The last bending link of a robot's wrist swings between the cheeks of a fork and turns the tool. The datum is where the bending axis crosses the tool axis.

- Fork: 172 mm between the cheeks.
- To either side, at 83 mm: a gear wheel (twelve M10 × 60 screws, 48 mm of them in the wheel) and a hollow trunnion (four M8), each on a 78 mm circle with a 56 mm spigot. The motor's cables enter through the trunnion's 46 mm bore.
- Reducer: flange face 158 mm ahead, pilot 128 mm, twelve M8 on a 150 mm circle.
- Motor: flange face 105 mm ahead, pilot 80 mm, four M8 on an 81 mm square. It is 100 mm square and reaches back to 77 mm behind the datum. Its shaft drives the reducer directly.
- Two 30 mm buffers on the trunnion's cheek, at a radius of 127 mm and 30° either side of straight back, end the travel at 122°.
- Load: 1,750 N·m about the bending axis.
- Dust-tight and watertight; thousands a year.

The twelve wheel screws decide the material. Only 12 mm of each M10 is left to hold in the housing, and between the side face and the motor's room there are 26 mm for thread and drill. Ductile iron bears full preload in that length. Friction then holds 12 × 45 kN × 0.12 × 39 mm = 2.5 kN·m, against 1.75.

The body is sand-cast around the motor: a room 114 mm square in a box of 144 × 156 mm. The motor goes in from the rear, and a flat face there, 66 mm behind the datum, takes a gasketed cover on four M5 screws.

The 128 mm pilot of the reducer and the 80 mm pilot of the motor are both bored from the front on one axis, so the motor's shaft runs true in the reducer.

The trunnion's side has a 46 mm hole into the motor's room for the cables. A cast pad beside it, 40 × 90 mm, meets the fork's buffers.

The model, in build123d:

```python
"""Tilt housing."""

import math
from dataclasses import dataclass
from functools import cache
from build123d import *

WRIST = 200
STOCK = 3  # on machined faces of castings
LEAD = 0.5
PITCH = {3: 0.5, 4: 0.7, 5: 0.8, 6: 1, 8: 1.25, 10: 1.5, 12: 1.75, 16: 2, 20: 2.5}
CLEAR = {3: 3.4, 4: 4.5, 5: 5.5, 6: 6.6, 8: 9, 10: 11, 12: 13.5, 16: 17.5, 20: 22}  # ISO 273, medium
HEAD = {3: (5.5, 2.5), 4: (7, 3), 5: (8.5, 4), 6: (10, 5), 8: (13, 6), 10: (16, 8), 12: (18, 10), 16: (24, 14), 20: (30, 17)}  # ISO 4762: head, key
POINT = 0.5 / math.tan(math.radians(59))  # a drill's point, in diameters
WAYS = {s + a: Vector(*(float(s + "1") * (a == b) for b in "XYZ")) for a in "XYZ" for s in "+-"}
PLANES = {"X": Plane.YZ, "Y": Plane.ZX, "Z": Plane.XY}  # outlines across an axis are given in (y, z), (z, x) and (x, y)


def polar(r, angle, u=0, v=0):
    return u + r * math.cos(math.radians(angle)), v + r * math.sin(math.radians(angle))


def spot(way, level, u=0, v=0):
    """The point at that level along the axis of way, and at (u, v) across it."""
    return PLANES[way[-1]].from_local_coords((u, v, level))


def circle_of(d, count, start=0, centre=(0, 0), step=None):
    return [polar(d / 2, start + k * (step or 360 / count), *centre) for k in range(count)]


def square_of(side, centre=(0, 0)):
    return [(centre[0] + a * side / 2, centre[1] + b * side / 2) for a, b in ((1, 1), (-1, 1), (-1, -1), (1, -1))]


def facing(way, level, centre=(0, 0), turn=0):
    """Where a round piece stands with its z along way; turn is the bearing of its x in the outline's plane."""
    return Plane(spot(way, level, *centre), spot(way, 0, *polar(1, turn)), WAYS[way]).location


def belt(circles, grow=0):
    """A closed outline of arcs and tangents, anticlockwise round circles (u, v, radius); a negative radius is a hollow corner."""
    rounds = [(Vector(u, v), r + grow) for u, v, r in circles]
    normals = [math.atan2((b - a).Y, (b - a).X) - math.acos((p - q) / (b - a).length) for (a, p), (b, q) in zip(rounds, rounds[1:] + rounds[:1])]
    on = lambda k, t: rounds[k][0] + Vector(math.cos(t), math.sin(t)) * rounds[k][1]
    edges = []
    for k, (_, r) in enumerate(rounds):
        sweep = (normals[k] - normals[k - 1]) % math.tau - math.tau * (r < 0)
        edges.append(Edge.make_three_point_arc(on(k, normals[k - 1]), on(k, normals[k - 1] + sweep / 2), on(k, normals[k])))
        edges.append(Edge.make_line(on(k, normals[k]), on((k + 1) % len(rounds), normals[k])))
    return Wire(edges)


def corners(*points):
    """The circles of a polygon with rounded corners (u, v, radius), anticlockwise."""
    out = []
    for before, (u, v, r), after in zip(points[-1:] + points[:-1], points, points[1:] + points[:1]):
        a, b = ((Vector(*p[:2]) - Vector(u, v)).normalized() for p in (before, after))
        centre = Vector(u, v) + (a + b) * (r / abs(a.cross(b).Z))
        out.append((centre.X, centre.Y, -r if a.cross(b).Z > 0 else r))
    return out


def oblong(u0, u1, v0, v1, r):
    return corners((u0, v0, r), (u1, v0, r), (u1, v1, r), (u0, v1, r))


def motor_pad(centre, half, r):
    return oblong(centre[0] - half, centre[0] + half, centre[1] - half, centre[1] + half, r)


def sketch(axis, level, circles, grow=0):
    return PLANES[axis].offset(level) * Face(belt(circles, grow))


def slab(axis, *sections, edge=(0, 0), ruled=True):
    """A loft along an axis through (level, circles, grow); edge rounds its first and its last face."""
    with BuildPart() as p:
        loft([sketch(axis, *s) for s in sections], ruled=ruled)
        for r, (level, *_) in zip(edge, (sections[0], sections[-1])):
            if r:
                fillet(p.faces().filter_by(PLANES[axis]).sort_by(lambda f: abs(f.center().dot(WAYS["+" + axis]) - level))[0].edges(), r)
    return p.part


def prism(axis, start, end, circles, grow=0):
    return Solid.extrude(sketch(axis, start, circles, grow), WAYS["+" + axis] * (end - start))


def spun(profile, axis="Z", centre=(0, 0)):
    """A body of revolution from corners (radius, level) or (radius, level, fillet)."""
    with BuildPart() as p:
        with BuildSketch(Plane.XZ) as half:
            with BuildLine():
                Polyline([c[:2] for c in profile], close=True)
            make_face()
            for r, z, round_ in (c for c in profile if len(c) == 3):
                fillet(half.vertices().sort_by_distance((r, z, 0))[0], round_)
        revolve(axis=Axis.Z)
    return facing("+" + axis, 0, centre) * p.part


def boss(axis, start, end, centre, r0, r1, edge=0):
    """A round boss or cored hole that tapers from r0 to r1."""
    return spun([(0, start), (r0, start), (r1, end, edge) if edge else (r1, end), (0, end)], axis, centre)


@dataclass
class Seat:
    """A round face or bore: all within d is cut away, from level up to top; a fitting bore has a lead-in at mouth."""
    name: str
    way: str
    level: float
    top: float
    d: float
    centre: tuple = (0, 0)
    mouth: float = None

    def solid(self):
        r, high = self.d / 2, abs(self.top - self.level)
        wall = [(r, high)]
        if self.mouth is not None:
            deep = abs(self.mouth - self.level)
            wall = [(r, deep - LEAD), (r + LEAD, deep)] + [(r, deep + LEAD), (r, high)] * (high > deep + LEAD)
        return facing(self.way, self.level, self.centre) * spun([(0, 0), (r, 0), *wall, (0, wall[-1][1])])


@dataclass
class Pocket:
    """A face or pocket of any outline, cut from level up to top."""
    name: str
    way: str
    level: float
    top: float
    outline: list
    grow: float = 0

    def solid(self):
        return prism(self.way[1], self.level, self.top, self.outline, self.grow)


@dataclass
class Holes:
    """Holes whose mouths look along way. thread: the tapped length; kind: drill, ream or flat (a counterbore)."""
    name: str
    way: str
    level: float
    points: list
    d: float
    depth: float
    thread: float = 0
    kind: str = "drill"
    fine: float = 0
    run_out: float = 2  # what a reamer leaves of the depth

    @property
    def pitch(self):
        return self.fine or PITCH[self.d]

    @property
    def core(self):
        return round(self.d - self.pitch + 0.01, 1) if self.thread else self.d - 0.2 * (self.kind == "ream")

    def solid(self):
        r, full = self.core / 2, self.thread or (self.depth - self.run_out) * (self.kind == "ream")
        mouth = [(self.d / 2, 0), (self.d / 2, -full), *[(r, -full)] * (full < self.depth)] if full else [(r, 0)]
        hole = spun([(0, 0), *mouth, (r, -self.depth), (0, -self.depth - POINT * self.core * (self.kind != "flat"))])
        return [facing(self.way, self.level, p) * hole for p in self.points]


def tapped(name, way, level, points, size, engaged, fine=0):
    pitch = fine or PITCH[size]
    return Holes(name, way, level, points, size, math.ceil(engaged + 5 * pitch), math.ceil(engaged + 2 * pitch), fine=fine)


def zero_mark(way, level, centre):
    """One of two spots, drilled in the jig of the link's screw holes, that stand in line when an axis is at zero; the motor's turns are counted from there."""
    return Holes("zero mark", way, level, [centre], 4, 3)


def machine(cuts):
    """Takes the features off the part that is being built: the faces and seats, then the holes."""
    seats, holes = [cut.solid() for cut in cuts if not isinstance(cut, Holes)], [hole for cut in cuts if isinstance(cut, Holes) for hole in cut.solid()]
    for tools in filter(None, (seats, holes)):
        add(tools, mode=Mode.SUBTRACT)


@dataclass
class Bolts:
    """Socket cap screws whose heads bear at level and look along way; they pass through grip and hold in what lies under it."""
    size: int
    length: int
    way: str
    level: float
    points: list
    grip: float

    def clear(self, name, sunk=0):
        """Their clearance holes, counterbored from sunk above the heads' seat."""
        mouth = self.level + float(self.way[0] + "1") * sunk
        bores = [Holes(name + " counterbores", self.way, mouth, self.points, HEAD[self.size][0] + 2, sunk, kind="flat")]
        return [Holes(name, self.way, mouth, self.points, CLEAR[self.size], sunk + self.grip + 1)] + bores * bool(sunk)

    def tapped(self, name, wall=0):
        """Their threads: as deep as the screws need, or through a wall of that thickness."""
        return tapped(name, self.way, self.level - float(self.way[0] + "1") * self.grip, self.points, self.size, wall or self.length - self.grip)


@dataclass(frozen=True)
class Motor:
    """An AC servo motor: flange face on z = 0, shaft toward -z, sockets on its +x side."""
    side: float
    length: float
    flange: float
    pilot: float
    bolts: float  # side of the square of screws
    screw: tuple
    shaft: tuple  # diameter, length
    key: float  # width; without one the shaft is bored for a pinion's shank
    seal: float  # outside of the lip seal that keeps the gearbox's oil or grease from winding and brake
    sockets: float  # from the flange
    kilowatts: float
    torque: tuple  # without end at standstill, and peak, N m
    amps: float  # at the first of these
    rpm: float  # the top speed
    kilograms: float

    def screws(self, way, level, centre):
        return Bolts(*self.screw, way, level + float(way[0] + "1") * self.flange, square_of(self.bolts, centre), self.flange)


@dataclass(frozen=True)
class Reducer:
    """A cycloidal reducer: output face on z = 0, input toward +z."""
    carrier: float
    body: float
    rim: float
    length: float
    flange: tuple  # from, to
    case_bolts: tuple  # size, length, circle, count
    carrier_bolts: tuple
    bore: float
    ratio: float
    rated: float
    kilograms: float

    def case_screws(self, way, output, centre=(0, 0), turn=0):
        size, length, d, count = self.case_bolts
        return Bolts(size, length, way, output - float(way[0] + "1") * self.flange[0], circle_of(d, count, 180 / count + turn, centre), self.flange[1] - self.flange[0])

    def carrier_screws(self, way, output, grip, centre=(0, 0)):
        size, length, d, count = self.carrier_bolts
        return Bolts(size, length, way, output + float(way[0] + "1") * grip, circle_of(d, count, 180 / count, centre), grip)


SMALL = Motor(100, 182, 10, 80, 81, (8, 20), (16, 35), 5, 30, 105, 1.3, (6.3, 16), 3, 3000, 6.5)
REDUCER_6 = Reducer(106, 128, 168, 72, (22, 42), (8, 35, 150, 12), (10, 30, 80, 8), 0, 81, 412, 6.5)
PILOT_DEEP = 5
BEARING_5 = (100, 140, 16)
SEAL_100 = (100, 120, 8)
QUARTERS = ((1, 1), (-1, 1), (-1, -1), (1, -1))
GAP = 86
BEARING_5_FACE = GAP + SEAL_100[2] + 2 + BEARING_5[2]  # the fork's face round the wheel's bearing, from the datum
TILT_SIDE, MOTOR_6_FACE, TRUNNION_SPIGOT, CABLE_BORE = 83, -105, 56, 46
CASE_6_BOLTS = REDUCER_6.case_screws("-Y", -WRIST)
MOTOR_6_BOLTS = SMALL.screws("+Y", MOTOR_6_FACE, (0, 0))
WHEEL_5_BOLTS = Bolts(10, 60, "-X", -TILT_SIDE - 48, circle_of(78, 12, 15), 48)
WRIST_TRUNNION_BOLTS = Bolts(8, 45, "+X", BEARING_5_FACE + 5, circle_of(78, 4, 45), BEARING_5_FACE + 5 - TILT_SIDE)
TILT_BACK = 66
TILT_REAR = oblong(-66, 66, -72, 72, 26)
TILT_COVER_BOLTS = Bolts(5, 16, "+Y", TILT_BACK + 7, [(a * 36, b * 64.5) for a, b in QUARTERS], 7)


@cache
def tilt_housing_casting():
    face = -WRIST + REDUCER_6.flange[1] - STOCK
    with BuildPart() as p:
        add(spun([(0, face), (84, face), (84, -128, 10), (72, -100), (0, -100)], "Y"))
        add(slab("Y", (-132, oblong(-68, 68, -68, 68, 40)), (-70, oblong(-72, 72, -78, 78, 26)), (20, oblong(-72, 72, -78, 78, 26)), (TILT_BACK + STOCK, TILT_REAR)))
        add(boss("X", -TILT_SIDE - STOCK, TILT_SIDE + STOCK, (0, 0), 56, 56))
        add(slab("X", (58, oblong(-134, -94, -45, 45, 5)), (TILT_SIDE - 2, oblong(-134, -94, -45, 45, 5)), edge=(0, 2)))  # meets the buffers of axis 5
        add(slab("Y", (80, motor_pad((0, 0), 57, 14)), (MOTOR_6_FACE - 2, motor_pad((0, 0), 56, 14)), edge=(0, 2)), mode=Mode.SUBTRACT)
        add(prism("Y", MOTOR_6_FACE - 6, MOTOR_6_FACE + STOCK, motor_pad((0, 0), 48.5, 14)))
        add([boss("Y", -170, -130, (0, 0), 61, 61), boss("Y", -92, -120, (0, 0), 37, 37)], mode=Mode.SUBTRACT)  # the web between them takes the fixture's screws, and is milled out
        add(boss("X", 0, 100, (0, 0), CABLE_BORE / 2, CABLE_BORE / 2), mode=Mode.SUBTRACT)
    return p.part


def tilt_housing_cuts():
    face, floor = -WRIST + REDUCER_6.flange[1], -WRIST + REDUCER_6.length + 1
    cuts = [
        Seat("face for reducer 6", "-Y", face, face - 2 * STOCK, 174), Seat("pilot of reducer 6", "-Y", floor, face, REDUCER_6.body, mouth=face),
        Seat("pilot of motor 6", "-Y", MOTOR_6_FACE + STOCK + 1, floor, SMALL.pilot, mouth=floor),
        Pocket("cover face", "+Y", TILT_BACK, TILT_BACK + 2 * STOCK, TILT_REAR, 3), TILT_COVER_BOLTS.tapped("cover screws"),
        Pocket("pad of motor 6", "+Y", MOTOR_6_FACE, MOTOR_6_FACE + STOCK + 1, motor_pad((0, 0), 53, 26)),
        CASE_6_BOLTS.tapped("case screws 6"), MOTOR_6_BOLTS.tapped("motor screws 6"), WHEEL_5_BOLTS.tapped("wheel screws"), WRIST_TRUNNION_BOLTS.tapped("trunnion screws"),
        zero_mark("+X", TILT_SIDE - 2, (-103, 0)), zero_mark("-Z", -84, (0, face + 7)),
    ]
    for way, s in (("+X", 1), ("-X", -1)):
        cuts += [Seat("trunnion face", way, s * TILT_SIDE, s * (TILT_SIDE + 2 * STOCK), 118), Seat("trunnion pilot", way, s * (TILT_SIDE - PILOT_DEEP), s * TILT_SIDE, TRUNNION_SPIGOT, mouth=s * TILT_SIDE)]
    return cuts


with BuildPart() as p:
    add(tilt_housing_casting())
    machine(tilt_housing_cuts())

result = p.part
```
